The upright wall of a steam steriliser's pressure chamber. Heights are from its lower edge, angles from the right-hand side, anticlockwise seen from above.

- Bore 400 mm, for baskets 350 mm across.
- A machined ring, 400 mm in bore, is welded on at 500 mm. A dished bottom with a 4 mm rim is welded on at 0.
- Two round port bosses, 22 mm across, are welded in at 65°, at heights of 60 and 445 mm.
- Four legs, 40 mm wide, are welded outside at 0, 90, 180 and 270°.
- With 15 mm of lagging round it, the shell is lowered through a 438 mm hole.
- Steam at 2.2 bar and 134 °C; cold water test at 2.86 bar without lasting bend.
- Regular descaling.
- Yearly need: 1,500.

A cylinder carries pressure almost wholly as tension, so sheet will do. I choose 304, which stands descaling and welds well, 2.5 mm thick.

In the water test the hoop stress is 0.286 × 201 / 2.5 = 23 MPa. At the edge of a port it is about 2.5 times that, 57 MPa, before counting the boss welded into it. Both are far below the yield of about 205 MPa. The wall could be thinner by this sum, but it also bends where the stiff ring stops it from swelling, so I leave it at 2.5 mm.

With lagging the shell measures 405 + 2 × 15 = 435 mm and passes the 438 mm hole.

The blank is laser cut with its two holes while flat, then rolled and closed with one TIG seam. I place the seam at 160°, far from the ports and about 50 mm from the nearest leg, so that it doesn't cross their welds. The port holes are 22.4 mm, which gives the bosses 0.2 mm all round for fitting before they are welded.

The model, in build123d:

```python
"""Shell."""

from build123d import *

DECK_Z = 813
SPONGE_SET = 2
BORE_R = 200
SHELL_H = 500
SHELL_T = 2.5
RING_Z = DECK_Z + SPONGE_SET
SHELL_R = BORE_R + SHELL_T
SHELL_Z = RING_Z - SHELL_H
BOSS_HOLE = 22.4
AIR_PORT = (65, 375)
GAUGE_PORT = (65, 760)


def turned(profile):
    """A body of revolution about z from its (r, z) outline."""
    with BuildPart() as body:
        with BuildSketch(Plane.XZ):
            Polygon(*profile, align=None)
        revolve(axis=Axis.Z)
    return body.part


with BuildPart() as shell:
    add(turned([(BORE_R, 0), (SHELL_R, 0), (SHELL_R, SHELL_H), (BORE_R, SHELL_H)]))
    with Locations(*[Rot(Z=a) * Pos(BORE_R, 0, z - SHELL_Z) * Rot(Y=90) for a, z in (AIR_PORT, GAUGE_PORT)]):
        Cylinder(BOSS_HOLE / 2, 4 * SHELL_T, mode=Mode.SUBTRACT)

result = shell.part
```
